At a robot arm's elbow, two side plates must stay in line with each other while the link between them swings. One shaft joins the plates and runs in the link's bearings. We build 1,500 arms a year, with one shaft each.

Measured both ways from the middle plane:
- Two ball bearings, 5 x 10 x 4 mm, with their inner faces at 5.5. The bore between them is 8 mm.
- The plates' bosses touch the bearings' inner rings at 9.5.
- The plates have 5 mm bores and end at 20.5, countersunk for flush M3 heads. Nothing may stand proud there.

The plates load the shaft with up to 60 N, shared by both ends. The joint must have no end play and must come apart for service. Dry classroom air, no later greasing.

Nothing can slide along the shaft if plates, inner rings and shaft are clamped as one stack. So the middle of the shaft is 6 mm thick and 10.95 mm long, and its two shoulders back the inner rings at 5.475 mm. The plates press from outside. The 6 mm part clears the 8 mm bore by 1 mm all round.

The last 0.05 mm matters. Ball bearings have end play of their own, typically a few hundredths of a millimetre, and an 11 mm middle, its shoulders level with the outer rings' seats at 5.5 mm, would leave it in the joint. So the middle is shorter by that play. Bearings and links vary, so I have the shaft turned in lengths 0.01 mm apart, around the 10.95 mm drawn, and each joint gets the longest middle that leaves no play with its measured bearings and link. The screws then draw the inner rings in against the shoulders, which stop them when the play is just gone and the joint still turns freely. The plates follow by about 0.025 mm a side. New bearings need a shaft picked afresh.

The ends are 5 mm and run through bearings and plates to 18.5 mm, 2 mm short of the plates' faces. Countersunk M3 screws therefore pull on the plates and not on the shaft's end. The threads are 7 mm deep, enough for screws 8 mm long, and both ends are alike.

Strength isn't critical: 30 N acting 7.5 mm outside a bearing's middle gives 18 MPa in a 5 mm shaft. I turn it from free-cutting stainless bar, which needs no coating that would change the bearing fit.

The part in CadQuery (millimetres):

```python
"""Elbow shaft."""

import math
import cadquery as cq

LEAD = 0.3
PITCH = {2: 0.4, 2.5: 0.45, 3: 0.5, 4: 0.7}
ELBOW_BEARING_Z = 5.5
BEARING_PLAY = 0.05  # the elbow bearings' own end play, typically; the shaft's middle is shorter by it, and picked to suit each joint
PIN_D = 5
PIN_SHOULDER = 6
KNUCKLE_Z = 6
FAN_OUT = 20.5
WRIST_HIDDEN = 13.8
WRIST_BOSS = 18
PIN_THREAD, TIE_THREAD = 7, 8.5  # thread depths: the elbow's 7 runs two pitches past the tips of its screws; 8.5 is for another pin
PINS = {"link": (FAN_OUT - 2, 3.5, PIN_THREAD), "wrist": (WRIST_BOSS - 2, 3.5, TIE_THREAD),
        "elbow": (FAN_OUT - 2, ELBOW_BEARING_Z - BEARING_PLAY / 2, PIN_THREAD), "hand": (WRIST_HIDDEN - 2, KNUCKLE_Z - 2.5, PIN_THREAD)}  # half length, half shoulder, thread


def section(outside):
    """Half the section of a round piece, from (diameter, z)."""
    back = [(0, outside[-1][1]), (0, outside[0][1])]
    return cq.Workplane("XZ").polyline([(d / 2, z) for d, z in dict.fromkeys([*outside, *back])]).close()


def point(d, z, way):
    return (d, z), (0, z + way * d / 2 * math.tan(math.radians(20)))


def tapped(d, mouth, end):
    """The steps of a blind thread: the core hole runs on two and a half pitches."""
    way, core = math.copysign(1, end - mouth), round(d - PITCH[d], 2)
    return (d, mouth), (d, end), (core, end), *point(core, end + way * 2.5 * PITCH[d], way)


def two_ended(end):
    """The steps of a round piece whose ends are alike."""
    return [(d, -z) for d, z in end[::-1]] + end


def pin_outside(kind):
    half, shoulder, _ = PINS[kind]
    return two_ended([(PIN_SHOULDER, shoulder), (PIN_D, shoulder), (PIN_D, half - LEAD), (PIN_D - 2 * LEAD, half)])


kind = "elbow"

half, _, depth = PINS[kind]
p = section(pin_outside(kind)).revolve(360, (0, 0), (0, 1))
for way in (-1, 1):
    p = p.cut(section(tapped(3, way * half, way * (half - depth))).revolve(360, (0, 0), (0, 1)))

result = p
```
